At the top of a hand citrus press, this part joins the column to the lever's axle and guides the ram that keeps the pressing cup straight. From the column's axis and top end, the column is 22 mm thick with a 6 mm cross hole 10 mm down, for a 40 mm long spring pin from behind; the 12 mm lever axle lies crosswise 58 mm forward and 11 mm up and must not turn; and the vertical 14 mm ram, 80 mm forward, runs in two pressed-in bushes of 16 mm outside diameter, the lower with a 22 mm flange that ends 4 mm below the column's top and stops the rising cup's 22 mm neck. The lever's bushes face it at 26.5 mm either side of the middle, and links sweep past from 17 mm outward, so beyond that it may stand no more than 14 mm from the axle. Pressing lifts it with 6 kN at the ram's line, in a wet kitchen, and 30,000 are made yearly.

The lift of 6 kN at 80 mm puts 480 Nm into the column's socket. The socket is 50 mm deep, so the column pries at its ends with at least 480 / 0.05 = 9.6 kN. Walls of 5 to 6 mm should stretch there and not crack, hence ductile iron. It is sand cast, parted on the middle plane, and powder coated.

The neck is cranked up and forward. Where it leaves the socket it is about 31 mm tall and 32 mm wide, and sees 6 kN × 63 mm / 5,100 mm³ = 74 MPa.

The body is 32 mm wide to pass between the links. Only two 26 mm bosses go out to 26.25 mm, leaving 0.25 mm of play to each lever bush.

The ram's bore runs right through, so the bushes guide over 34 mm. A 24 mm spot face sinks the lower flange. An M8 set screw from below holds the axle, and the pin hole from the back is blind.

The part in CadQuery (millimetres):

```python
"""Head. The origin is on the column's axis at table height, 360 mm below the column's top end; X points forward, Z up."""

import cadquery as cq

STOCK = 1.5
END_PLAY = 0.25
COLUMN_D = 22
COLUMN_Z = 28
COLUMN_L = 332
RAM_X = 80
RAM_D = 14
PIN_D = 6
HEAD_PIN_Z, HEAD_PIN_DRILL = 350, 43  # the pin hole ends in the solid neck, 4 mm above its underside
SET_D = 8
PIVOT_X, PIVOT_Z = 58, 371
JOURNAL_D = 12
BUSH_T = 1
GUIDE_SEAT = RAM_D + 2 * BUSH_T
FORK_IN = 27.5
BOSS_Y = FORK_IN - BUSH_T - END_PLAY
HEAD_W, HEAD_BOSS_D = 32, 26
HEAD_BACK, HEAD_FRONT = 17, 94
HEAD_FOOT, HEAD_CHIN, HEAD_NAPE, HEAD_TOP = 310, 354.5, 370, 390
HEAD_OUTLINE = [(-HEAD_BACK, HEAD_FOOT), (HEAD_BACK, HEAD_FOOT), (HEAD_BACK, 338), (50, HEAD_CHIN), (HEAD_FRONT, HEAD_CHIN),
                (HEAD_FRONT, HEAD_TOP), (55, HEAD_TOP), (19, HEAD_NAPE), (-HEAD_BACK, HEAD_NAPE)]
SOCKET_TOP = COLUMN_Z + COLUMN_L  # the head sits on the column's end
STOP_D, STOP_Z = 24, HEAD_CHIN + STOCK  # the flange of the ram's bush, sunk in a spot face, stops the cup's neck


def head_casting():
    """Half of the head, raised with draft from the parting plane, and its mirror image."""
    side = cq.Sketch().polygon(HEAD_OUTLINE + HEAD_OUTLINE[:1]).vertices().fillet(3)
    boss = (
        cq.Workplane("XZ", origin=(PIVOT_X, 0, PIVOT_Z))
        .circle(HEAD_BOSS_D / 2 + 0.5)
        .extrude(BOSS_Y, taper=1.5)
    )
    return (
        cq.Workplane("XZ")
        .placeSketch(side)
        .extrude(HEAD_W / 2, taper=1.5)
        .faces("<Y")
        .edges()
        .fillet(1.5)
        .union(boss)
        # the edge where the boss stands on the face
        .edges(cq.selectors.NearestToPointSelector((PIVOT_X, -HEAD_W / 2, PIVOT_Z)))
        .fillet(1.2)
        .mirror("XZ", union=True)
    )


journal = cq.Workplane("XZ", origin=(PIVOT_X, 0, PIVOT_Z)).circle(JOURNAL_D / 2).extrude(HEAD_W, both=True)

# for the axle's set screw
set_hole = cq.Workplane("XY", origin=(PIVOT_X, 0, HEAD_CHIN)).circle(SET_D / 2).extrude(PIVOT_Z - HEAD_CHIN)

spot_z = STOP_Z + BUSH_T
guide = (
    cq.Workplane("XZ", origin=(RAM_X, 0, 0))
    .moveTo(0, spot_z - 2 * STOCK)
    .lineTo(STOP_D / 2, spot_z - 2 * STOCK)
    .lineTo(STOP_D / 2, spot_z)
    .lineTo(GUIDE_SEAT / 2 + BUSH_T, spot_z)
    .lineTo(GUIDE_SEAT / 2, spot_z + BUSH_T)  # lead-in for both bushes
    .lineTo(GUIDE_SEAT / 2, HEAD_TOP + 1)
    .lineTo(0, HEAD_TOP + 1)
    .close()
    .revolve(360, (0, 0), (0, 1))
)

socket = cq.Workplane("XY", origin=(0, 0, HEAD_FOOT)).circle(COLUMN_D / 2).extrude(SOCKET_TOP - HEAD_FOOT)

pin_hole = cq.Workplane("YZ", origin=(-HEAD_BACK, 0, HEAD_PIN_Z)).circle(PIN_D / 2).extrude(HEAD_PIN_DRILL)

result = head_casting().cut(journal).cut(set_hole).cut(guide).cut(socket).cut(pin_hole)
```
